When a tracked robot breaks down it is dragged out backwards by two eye bolts in its rear wall. That wall is only 2 mm steel, so each bolt needs something solid to screw into.

- Datum: the bolt's axis and the wall's outer face. The wall has a 9 mm hole there.
- The side wall, also steel, has its inner face 7 mm to the outside of the axis.
- The rear wall folds forward 11 mm above the axis.
- Eye bolt: M8, shank 15 mm long under its collar.
- Pull: 500 N on each bolt, straight back.
- No water may enter the hull through the thread.
- The part is fixed for good before the hull is painted.
- 200 a year.

A nut behind the sheet would leave an open thread into the hull, and 2 mm of sheet would take the whole pull round one small hole. A block welded into the corner of rear wall and side wall solves both.

It is sawn from S235 bar, 16 x 15 mm and 24 mm long. The hole sits off centre, 7 mm from one side, so that this side lies against the side wall and can be welded to it. With 15 mm of height the block ends 7.5 mm above the axis, under the fold.

The M8 thread is 16 mm deep and blind, with about 3 mm of steel left behind the drill point, so no water gets through the block. It could still creep round it, from the wall's 9 mm hole and between block and sheet, so the weld must run unbroken round the block on both walls to keep the hull closed. The bolt loses 2 mm in the wall and engages over 13 mm. At 500 N its 36.6 mm² section sees 14 MPa.

CAD program (build123d, mm):

```python
"""Eye block.

The origin is on the bolt's axis at the rear wall's inner face, 2 mm forward of the datum on its outer face.
z points forward into the hull, x outward to the side wall.
"""

from build123d import *

PITCH = {3: 0.5, 4: 0.7, 5: 0.8, 6: 1, 8: 1.25, 10: 1.5}  # ISO 261 coarse
TAP_DRILL = {3: 2.5, 4: 3.3, 5: 4.2, 6: 5, 8: 6.8, 10: 8.5}
wall_t = 3
hull_w = 330
wall_x = hull_w / 2
inner_x = wall_x - wall_t
eye_x = 155
eye_block, eye_thread = (16, 15, 24), 16  # across, high, long


def block(w, l, z0, z1, at=(0, 0), mode=Mode.ADD):
    with Locations((*at, (z0 + z1) / 2)):
        Box(w, l, abs(z1 - z0), mode=mode)


def corners(profile):
    """A turned profile (diameter, z, chamfer) with its chamfers written out, as (radius, z)."""
    points, out = [Vector(p[0] / 2, p[1]) for p in profile], []
    for k, (p, row) in enumerate(zip(points, profile)):
        beside = (points[k - 1], points[(k + 1) % len(points)])
        out += [p + (q - p).normalized() * row[2] for q in beside] if len(row) > 2 else [p]
    return [(p.X, p.Y) for p in out]


def turned(profile, mode=Mode.ADD):
    with BuildSketch(Plane.XZ) as s:
        Polygon(*corners(profile), align=None)
    revolve(s.sketch, Axis.Z, mode=mode)


def drill_depth(size, depth):
    return depth + 3 * PITCH[size]


def tapped(size, depth, at, way):
    """A blind tapped hole from a point, along a way."""
    with BuildPart(mode=Mode.PRIVATE) as hole:
        deep, core = drill_depth(size, depth), TAP_DRILL[size]
        turned([(0, 0), (size, 0), (size, depth), (core, depth), (core, deep), (0, deep + 0.18 * core)])
    add(Plane(origin=at, z_dir=way) * hole.part, mode=Mode.SUBTRACT)


with BuildPart() as p:
    block(*eye_block[:2], 0, eye_block[2], (inner_x - eye_x - eye_block[0] / 2, 0))
    tapped(8, eye_thread, (0, 0, 0), (0, 0, 1))

result = p.part
```
